- Final gear of a small rotor drive: six turns of the motor to one of the rotor, 7 mN m at up to 5,600 rpm.
- Mates with a PA6 pinion: 10 teeth, module 0.3, 20° pressure angle, profile shift +0.35, at 10.5 mm centres.
- Datum, mm: upper face of the shaft's 3 mm head, z 0. The gear is pushed down to it.
- Shaft: knurled to 2.09 just above the head, plain 1.95 beyond.
- A bush flange, 4.8 across, stands at z 3.4. Lift presses the gear against it; leave 0.15 clearance.
- The pinion spans z −0.1 to 3.3. The motor's seat overhangs the gear at z 3.1.
- Housing: 18.9 inside diameter, floor at z −0.9.
- Greased, 0 to 40 °C.
- 200,000 a year.

Six to one on 10 teeth gives 60, and module 0.3 at 10.5 mm centres follows. The wheel takes a shift of −0.35 to match the pinion's. It comes out 18.4 mm across and clears the housing.

Acetal runs well against PA6 and moulds accurately. The tooth force is only 7/9 = 0.78 N, so a 2 mm face is ample, and its top at z 2.3 passes under the motor's seat.

The hub is 4.4 mm across and 3.25 mm long. Its lower end sits on the shaft's head and its upper end runs against the bush flange. The 2.0 mm bore is pressed on the 2.09 mm knurl.

The web is thinned to 0.95 mm. Three pips under it, 3.6 mm from the axis, take the mould's gates. The rim then fills evenly and stays round, and no gate mark spoils the hub's seat, which sets the end play.

The model, in build123d:

```python
"""Main gear."""

import math
from functools import cache
from build123d import *

THIN = 0.95                     # ribs and small walls
DRAFT = 1.0
MODULE = 0.3
GEAR_TEETH = 60
TOWER_FOOT = 29.4
FLANGE_THICK = 0.6
SHAFT_FOOT = 24.9
HEAD_THICK = 0.5
GEAR_SEAT, GEAR_FOOT, GEAR_FACE, GEAR_HUB, GEAR_BORE, END_PLAY = SHAFT_FOOT + HEAD_THICK, 25.7, 2, 4.4, 2, 0.3
GEAR_HUB_LENGTH = TOWER_FOOT - FLANGE_THICK - END_PLAY / 2 - GEAR_SEAT
SHIFT = 0.35
BACKLASH = 0.09
DEDENDUM = 1.4                  # modules; deep, so that the tips clear at the mouldings' tolerance
GEAR_PIP, GEAR_PIP_RADIUS, GEAR_PIPS = 1.4, 3.6, 3          # the feet of the wheel's gates


def tan(degrees):
    return math.tan(math.radians(degrees))


def polar(radius, degrees, z=0.0):
    return Vector(radius * math.cos(math.radians(degrees)), radius * math.sin(math.radians(degrees)), z)


def outline(corners, radii=None, depth=0.0):
    """A closed wire through the corners, each rounded by its radius less the depth."""
    corners, spans = [Vector(c) for c in corners], []
    for a, b, c, r in zip(corners[-1:] + corners, corners, corners[1:] + corners[:1], radii or [0] * len(corners)):
        u, v = (a - b).normalized(), (c - b).normalized()
        half, r = math.radians(u.get_angle(v)) / 2, r and max(r - depth, 0.3)
        spans.append((b + u * (r / math.tan(half)), b + (u + v).normalized() * (r / math.sin(half) - r), b + v * (r / math.tan(half))) if r else (b,))
    edges = []
    for span, after in zip(spans, spans[1:] + spans[:1]):
        edges += [Edge.make_three_point_arc(*span)] if len(span) > 1 else []
        edges.append(Edge.make_line(span[-1], after[0]))
    return Wire(edges)


def post(at, d, z0, z1, draft=DRAFT):
    """A round post or pin, d across at z0 and tapering toward z1."""
    plane, length = Plane((*tuple(at)[:2], z0), z_dir=(0, 0, z1 - z0)), abs(z1 - z0)
    return Solid.make_cone(d / 2, d / 2 - length * tan(draft), length, plane) if draft else Solid.make_cylinder(d / 2, length, plane)


def turned(profile, radii=None, depth=0.0):
    """A solid of revolution about z from (r, z) corners."""
    return Solid.revolve(Face(outline([(r, 0, z) for r, z in profile], radii, depth)), 360, Axis.Z)


def toothed(teeth, shift, backlash):
    """An involute spur gear's outline, 20 degrees, with a tooth on +x."""
    pitch = MODULE * teeth / 2
    base, tip, root = pitch * math.cos(math.radians(20)), pitch + MODULE * (1 + shift), pitch - MODULE * (DEDENDUM - shift)
    roll = lambda r: math.tan(a := math.acos(min(base / r, 1))) - a
    half = lambda r: math.degrees((MODULE * (math.pi / 2 + 2 * shift * tan(20)) - backlash) / (2 * pitch) + roll(pitch) - roll(r))
    edges = []
    for k in range(teeth):
        at, step, flank = 360 * k / teeth, 360 / teeth, (root, (root + tip) / 2, tip)
        edges += [Edge.make_three_point_arc(*(polar(r, at - half(r)) for r in flank)),
                  Edge.make_line(polar(tip, at - half(tip)), polar(tip, at + half(tip))),
                  Edge.make_three_point_arc(*(polar(r, at + half(r)) for r in reversed(flank))),
                  Edge.make_line(polar(root, at + half(root)), polar(root, at + step - half(root)))]
    return Face(Wire(edges))


def gear_gates():
    return [polar(GEAR_PIP_RADIUS, 360 * k / GEAR_PIPS) for k in range(GEAR_PIPS)]


@cache
def make_main_gear():
    # Hub's foot at z = 0; a thin web between hub and rim
    foot, hub, bore = GEAR_FOOT - GEAR_SEAT, GEAR_HUB_LENGTH, GEAR_BORE / 2
    rim, dish = MODULE * GEAR_TEETH / 2 - 1.5, (GEAR_FACE - THIN) / 2
    with BuildPart() as gear:
        extrude(Pos(0, 0, foot) * toothed(GEAR_TEETH, -SHIFT, BACKLASH), GEAR_FACE, dir=(0, 0, 1))
        add([post((0, 0), 2 * rim, foot, foot + dish, 10), post((0, 0), 2 * rim, foot + GEAR_FACE, foot + GEAR_FACE - dish, 10)], mode=Mode.SUBTRACT)
        Cylinder(GEAR_HUB / 2, hub, align=(Align.CENTER, Align.CENTER, Align.MIN))
        # Pips under the web take the gates, and leave the hub's foot a clean seat for the shaft's head
        add([post(at, GEAR_PIP, foot + GEAR_FACE / 2, 0) for at in gear_gates()])
        add(turned([(0, 0), (bore, 0), (bore, hub - 0.3), (bore + 0.2, hub), (0, hub)]), mode=Mode.SUBTRACT)
    return gear.part


result = make_main_gear()
```
